Each of a crawler's two work lights stands out beyond the side plate of its track, and this arm carries it. The arm lies on the plate and is held by two M6 screws 44 mm apart, in line with the track. From the front screw, the light's M8 bolt is 47 mm forward and 45 mm inboard; the plate's edge is 14 mm inboard of the screws, and the bolt's nut must be free below. The light's bracket has a foot of 30 × 52 mm. The light weighs 0.41 kg, with its centre 105 mm above the arm, and knocks in handling reach 40 N there. Left and right sides are mirror images. It works under water; we need 24 a year.

A flat arm is enough, since the bracket does the aiming. I laser-cut it from 8 mm 6061-T6 and drill the small holes in a jig. With nothing but through holes it can be turned over, so one piece serves left and right.

A 40 N knock at 105 mm gives 4.2 N·m. Across the front screw the arm is 28 mm wide, less a 6.6 mm hole: 21.4 × 8² / 6 = 228 mm³, so about 18 MPa. The stiffness of 8 mm keeps the beam steady on video.

The outline follows the load. A round pad of 44 mm backs most of the bracket's foot round the 9 mm bolt hole. It tapers along tangents to the front screw, and a 27 mm wide tail runs back to the second. The pad lies wholly beyond the plate's edge, which leaves the nut free.

CAD program (CadQuery, mm):

```python
"""Lamp arm. x runs back along the track and y inboard; the origin lies 8 behind the front screw and 66 outboard of it."""

import math
import cadquery as cq


def sin(angle):
    return math.sin(math.radians(angle))


def cos(angle):
    return math.cos(math.radians(angle))


CLEAR = {2: 2.4, 3: 3.4, 4: 4.5, 5: 5.5, 6: 6.6, 8: 9.0, 10: 11.0}
ARM_T, ARM_R, ARM_SCREWS = 8, 16, [(-8, 66), (36, 66)]
LAMP_AT = (-55, 111)


def slot(a, b, width):
    way = math.degrees(math.atan2(b[1] - a[1], b[0] - a[0]))
    return (
        cq.Workplane("XY")
        .pushPoints([((a[0] + b[0]) / 2, (a[1] + b[1]) / 2)])
        .slot2D(math.dist(a, b) + width, width, way)
    )


def belted(a, ra, b, rb):
    """Two circles and the tangents round them."""
    way = math.degrees(math.atan2(b[1] - a[1], b[0] - a[0]))
    lean = math.degrees(math.acos((ra - rb) / math.dist(a, b)))
    rim = lambda c, r, angle: (c[0] + r * cos(way + angle), c[1] + r * sin(way + angle))
    return (
        cq.Workplane("XY")
        .moveTo(*rim(a, ra, lean))
        .threePointArc(rim(a, ra, 180), rim(a, ra, -lean))
        .lineTo(*rim(b, rb, -lean))
        .threePointArc(rim(b, rb, 0), rim(b, rb, lean))
        .close()
    )


def make_lamp_arm():
    return (
        belted(LAMP_AT, ARM_R + 6, ARM_SCREWS[0], ARM_R - 2)
        .extrude(ARM_T)
        .union(slot(*ARM_SCREWS, 2 * ARM_R - 5).extrude(ARM_T))
        .faces(">Z")
        .workplane(origin=(0, 0, 0))
        .pushPoints([LAMP_AT])
        .hole(CLEAR[8])
        .pushPoints(ARM_SCREWS)
        .hole(CLEAR[6])
    )


result = make_lamp_arm()
```
